- Connects hub and rim of a steel idler wheel. Two such wheels run side by side in the front bend of a mower's rubber track.
- Datum: the wheel's axis.
- Hub: a 36 mm seat, with a flange 62 mm across that covers the outer face.
- Rim: a steel ring, 180 mm inside and 24 mm wide. The piece stands 4 mm inside the rim's outer edge.
- Radial load: up to 1.75 kN at any point of the rim.
- Side load: 250 N at the rim when the machine skids round.
- Mud and clippings must fall out.
- Quantity: 1,600 a year.

Mud rules out a closed disc, so this is a six-armed star, laser-cut from 4 mm S235 and welded to hub and rim.

The arms taper with the bending, from 19 mm wide at the centre disc to 9 mm at the rim. If one arm takes the whole radial load, 1.75 kN on 9 × 4 mm is 49 MPa. That load acts at the middle of the rim's width, 6 mm from the middle of the star's thickness, so it also tilts the rim with 10.5 N m. The rim shares this among the six arms, and the lowest gets 10.5 / (3 × 0.09) = 39 N at its end.

The side load matters more. The rim spreads it, and the lowest arm takes about half: 125 N over 53 mm is 6.6 N m. On 18.7 × 4 mm that makes 133 MPa. If the full radial load acts at the same time, its tilt adds 41 MPa there and its thrust 23 MPa: 197 MPa in all, below the yield of 235.

The centre disc is 74 mm across, which leaves 6 mm round the hub's flange for a weld. The bore is 36.2 mm, so the hub slips in and centres the star.

The part in CadQuery (millimetres):

```python
"""Idler spokes."""

import cadquery as cq

IDLER_R = 95
IDLER_SPOKES = 6
RIM_T = 5
SPOKE_T = 4
IDLER_HUB_D = 36

spoke = (
    cq.Workplane("XY")
    .polyline([(30, -10), (IDLER_R, -4), (IDLER_R, 4), (30, 10)])
    .close()
    .extrude(SPOKE_T)
)

spokes = cq.Workplane("XY").circle(37).extrude(SPOKE_T)
for k in range(IDLER_SPOKES):
    spokes = spokes.union(spoke.rotate((0, 0, 0), (0, 0, 1), k * 360 / IDLER_SPOKES))

spokes = spokes.intersect(cq.Workplane("XY").circle(IDLER_R - RIM_T).extrude(SPOKE_T))
spokes = spokes.cut(cq.Workplane("XY").circle(IDLER_HUB_D / 2 + 0.1).extrude(SPOKE_T))

result = spokes
```
